Hides a turning spline nut under a robot's forearm and keeps fingers off it. Datum: spindle axis, z = 0 on the forearm's underside, x forward, mm.
- Fixed nut flange: Ø72 down to z -6, with six domed M4 screw heads, Ø7.6 on a Ø64 circle, down to z -8.2.
- Turning barrel: Ø40 down to z -23, then a urethane ring Ø40 down to z -29. A Ø40 collar strikes this ring from below and must touch nothing else.
- Forearm: M3 threads at (-42, ±5.5).
- Fitters set the tool's zero by a flat on the spindle that faces +y, and need a mark to sight it against.
- No load but handling. Visible from below, indoors; 1,200 a year.

The nut has a wide flange and a slim barrel, so the cover is a shallow bowl that runs down into a sleeve. It is moulded in ABS with a 2 mm wall, drafted to leave the mould downward.

At the top the bowl has a radius of 40 mm, which leaves 2 mm round the flange. The gap closes to about 0.7 mm at the flange's lower edge and at the front wall of the screw well; flange and cover both stand still, so that is enough. The sleeve is about 48 mm across and keeps nearly 2 mm from the turning barrel. It ends at z -28, 1 mm above the ring's lower face, so the collar lands on urethane and not on plastic.

The threads lie behind the flange, so the plan stretches back into an egg shape. A well in this tail lets both screw heads sit on a 2.5 mm floor. The front edge is only held by the cover's stiffness, which is acceptable without load. A notch 1 x 1.5 mm in the sleeve's end, on +y, marks the tool's zero.

The model, in CadQuery:

```python
"""Lower nut cover. The origin lies on the spindle's axis, 213 mm below the forearm's underside; the axes point as in the brief."""

import math
import cadquery as cq


def polar(radius, angle, x=0, y=0):
    return x + radius * math.cos(math.radians(angle)), y + radius * math.sin(math.radians(angle))


def both_sides(*spots):
    return [(x, side * y) for x, y in spots for side in (-1, 1)]


def slope(angle):
    return math.tan(math.radians(angle))


CLEAR = {3: 3.4, 4: 4.5, 5: 5.5, 6: 6.6}
ZERO_NOTCH = 1, 1.5  # width and height; at the tool's zero the spindle's flat lies under this notch
CHIN_Z = 213
BOWL_ROWS = [(CHIN_Z, 40, 16), (204, 37.8, 13.9), (197, 33, 10)]  # height, radius round the spindle, radius of the tail
BOWL_TAIL, BOWL_WALL, SLEEVE_D, SLEEVE_LOW = 33, 2, 48, 185
BOWL_SCREWS = both_sides((-42, 5.5))


def cone(d, z0, z1, draft):
    """A drafted boss or core, d across at z0, that widens toward z1."""
    height = z1 - z0
    return cq.Workplane(obj=cq.Solid.makeCone(d / 2, d / 2 + height * slope(draft), height, cq.Vector(0, 0, z0)))


def egg(z, r, tail, reach):
    """Two circles and their tangents: one on the origin, and the tail so far behind it."""
    lean = math.degrees(math.acos((r - tail) / reach))
    front, back = [polar(r, side * (180 - lean)) for side in (-1, 1)], [polar(tail, side * (180 - lean), -reach) for side in (-1, 1)]
    return (
        cq.Workplane("XY", origin=(0, 0, z))
        .moveTo(*front[0])
        .threePointArc((r, 0), front[1])
        .lineTo(*back[1])
        .threePointArc((-reach - tail, 0), back[0])
        .close()
        .val()
    )


def bowl_body(wall):
    """The lower nut cover as a solid, or with its wall the room inside it."""
    rows = [
        egg(z + wall * lift, r - wall * shrink, tail - wall * shrink, BOWL_TAIL)
        for (z, r, tail), (lift, shrink) in zip(BOWL_ROWS, ((0, 1), (0.4, 1), (1, 0.7)))
    ]
    sleeve = cone(SLEEVE_D - 2 * wall - 0.3, SLEEVE_LOW, BOWL_ROWS[1][0], 1)
    return cq.Workplane(obj=cq.Solid.makeLoft(rows)).union(sleeve)


def bowl_well(wall):
    """The well in the tail in which the two screws sit."""
    x, y = BOWL_SCREWS[1]
    length = 20
    plan = cq.Sketch().rect(length, 2 * (y + 3.3 + wall)).vertices().fillet(3 + wall)
    top = cq.Plane(
        origin=(x + 3.2 + wall - length / 2, 0, CHIN_Z - BOWL_WALL - 0.5 + 1.5 * wall),
        xDir=(1, 0, 0),
        normal=(0, 0, -1),
    )
    return cq.Workplane(top).placeSketch(plan).extrude(18, taper=-1)


def bowl_room():
    return bowl_body(BOWL_WALL).cut(bowl_well(BOWL_WALL))


screw_holes = (
    cq.Workplane("XY", origin=(0, 0, CHIN_Z))
    .pushPoints(BOWL_SCREWS)
    .circle(CLEAR[3] / 2)
    .extrude(-4)
)
notch = (
    cq.Workplane("XY", origin=(0, (SLEEVE_D - BOWL_WALL) / 2, SLEEVE_LOW))
    .rect(ZERO_NOTCH[0], 2 * BOWL_WALL)
    .extrude(ZERO_NOTCH[1])
)

result = (
    bowl_body(0)
    .cut(bowl_room())
    .cut(bowl_well(0))
    .cut(screw_holes)
    .cut(notch)
)
```
